- Joins a hinge leaf with two studs to a toy block with one, in the body of a small figure. One sits below the hinge, one upside down above it.
- Datum: plate centre, x along the hinge axis. On one face, the leaf's studs are at x = +7.5 and -7.5 mm. On the other, the single stud is at x = 0. All are midway front to back.
- Stud heads are 4.09 mm across and 2.55 mm high, on 2.9 mm necks. All slide in along the plate's 15 mm depth; the single one comes from the back and must stop at the middle.
- System groove: 4 mm round, centred 2.1 mm under the face, with a 3 mm mouth.
- The leaf is 30 x 15 mm, the block 15 x 15 mm. Height available: 7 mm.
- A child's push bends the joint with up to 0.6 N m about x.
- 40,000 a year, for indoor use.

Three grooves have to share a thin plate. Each is 2.7 mm deep with a flat floor, so two of them back to back would need more than 5 mm. Here the single groove lies between the pair, 3.5 mm to the side of each, and 5 mm is enough.

The pair runs right through. The single groove starts 2.05 mm before the middle and opens only to the back, so its end stops the stud on centre.

PA6 gives lips that spring and do not crack when studs are pushed in again and again. The plate is injection moulded, with a slide from each long side for the grooves. These have no draft, so the grip is equal all along. Three pockets, 3.8 mm deep, core the solid areas from the face with two grooves and leave walls of about 1.2 to 1.5 mm.

The part in CadQuery (millimetres):

```python
"""Groove plate. Two grooves across its top; under it a third, open only to the back. The origin is the middle of its underside, and +y points to the back."""

import math
import cadquery as cq

GRID = 15
HALF = GRID / 2
PLATE_T = 5
POCKET_DRAFT, POCKET_R, FLOOR_R = 1, 0.9, 0.4
EDGE_R = 0.2
WALL = 1.2
CHANNEL_D = 4
CHANNEL_AT = 2.1  # its centre under the face
MOUTH_W = 3
MOUTH_BREAK = 0.15
FLAT_DEPTH = 2.7  # floor of the grooves in plates
STUD_STOP = 2.05  # from a stud's middle to the end of a blind groove
PLATE_L = 2 * GRID
END_POCKET_W = 3
LEAF_POCKET_L = 8


def groove(length, both=False):
    """The system's keyhole groove under z = 0, from y = 0 toward +y, or both ways. It is parallel, so that it grips a stud anywhere along its length."""
    r = CHANNEL_D / 2
    half = MOUTH_W / 2
    floor = math.sqrt(r**2 - (FLAT_DEPTH - CHANNEL_AT) ** 2)
    neck = math.sqrt(r**2 - half**2) - CHANNEL_AT
    return (
        cq.Workplane("XZ")
        .moveTo(-floor, -FLAT_DEPTH)
        .lineTo(floor, -FLAT_DEPTH)
        .threePointArc((r, -CHANNEL_AT), (half, neck))
        # The groove's mouth, with its edges broken.
        .lineTo(half, -MOUTH_BREAK)
        .lineTo(half + 4 * MOUTH_BREAK, 3 * MOUTH_BREAK)
        .lineTo(-half - 4 * MOUTH_BREAK, 3 * MOUTH_BREAK)
        .lineTo(-half, -MOUTH_BREAK)
        .lineTo(-half, neck)
        .threePointArc((-r, -CHANNEL_AT), (-floor, -FLAT_DEPTH))
        .close()
        .extrude(-length, both=both)
    )


def pocket(length, width, depth, angle=POCKET_DRAFT):
    """A cored pocket under z = 0."""
    return (
        cq.Workplane("XY")
        .placeSketch(cq.Sketch().rect(length, width).vertices().fillet(POCKET_R))
        .extrude(depth, taper=angle)
        .faces(">Z")
        .edges()
        .fillet(FLOOR_R)
        .rotate((0, 0, 0), (1, 0, 0), 180)
    )


plate = (
    cq.Workplane("XY")
    .box(PLATE_L, GRID, PLATE_T, centered=(True, True, False))
    .edges()
    .fillet(EDGE_R)
)

top_groove = groove(HALF, both=True)
for x in (HALF, -HALF):
    plate = plate.cut(top_groove.translate((x, 0, PLATE_T)))

plate = plate.cut(
    groove(HALF + STUD_STOP)
    .rotate((0, 0, 0), (0, 1, 0), 180)
    .translate((0, -STUD_STOP, 0))
)

end_pocket = pocket(END_POCKET_W, GRID - 2 * WALL, PLATE_T - WALL)
end_x = (PLATE_L - 2 * WALL - END_POCKET_W) / 2
for x in (-end_x, end_x):
    plate = plate.cut(end_pocket.translate((x, 0, PLATE_T)))

plate = plate.cut(
    pocket(LEAF_POCKET_L, END_POCKET_W, PLATE_T - WALL)
    .translate((0, WALL + END_POCKET_W / 2 - HALF, PLATE_T))
)

result = plate
```
